- Finger lever that raises and lowers the arm of a record player. 50,000 a year.
- Datum: the axis of the cam that it turns; lengths run along the lever.
- Cam: plastic hub 6.6 mm across, with a 2.94 mm hole through its axis. The lever is pushed in from above and must stay.
- Cover plate: its top is 5.5 mm above the axis, with a slot 3.5 mm wide.
- Swing: 58° to one side of upright, 12° to the other. The slot's ends are the stops.
- The shut lid's lining is 41 mm above the axis, and the lever may be left in any position.
- Load: 10 N from a careless finger at the tip, against a stop.
- Bare fingers, dry rooms.

The worst case is the push against the stop at 12°. The lever then bends over the slot's edge, 5.9 mm from the axis: 10 x 34.1 = 341 N·mm. In a 3 mm rod that is 129 N/mm², easy for steel and too much for a moulded plastic of that size. So it is cold headed from 23MnB4 wire and blackened.

The shank is 3 mm, 0.06 more than the hub's hole, and passes the slot with 0.25 mm on each side. It starts 3 mm below the axis with a small taper, so it fills the hub without standing out of it.

The length above the axis is 40 mm. Upright, that leaves 1 mm under the lid, and a finger gets as much leverage as the lid allows.

The tip is a head of 4.4 mm, with a bevel of 0.8 mm at its end. It is wider than the slot, which does no harm because the lever goes in from above.

The part in CadQuery (millimetres):

```python
"""Cue lever."""

import cadquery as cq

CUE_L = 40
LEVER_D = 3

LEVER = [(0, -3), (LEVER_D / 2 - 0.3, -3), (LEVER_D / 2, -2.5), (LEVER_D / 2, CUE_L - 2.5), (2.2, CUE_L - 2), (2.2, CUE_L - 0.8), (1.4, CUE_L), (0, CUE_L)]


def turned(*points):
    """A half section (radius, z) revolved about z."""
    return cq.Workplane("XZ").polyline(points).close().revolve(360, (0, 0), (0, 1))


result = turned(*LEVER)
```
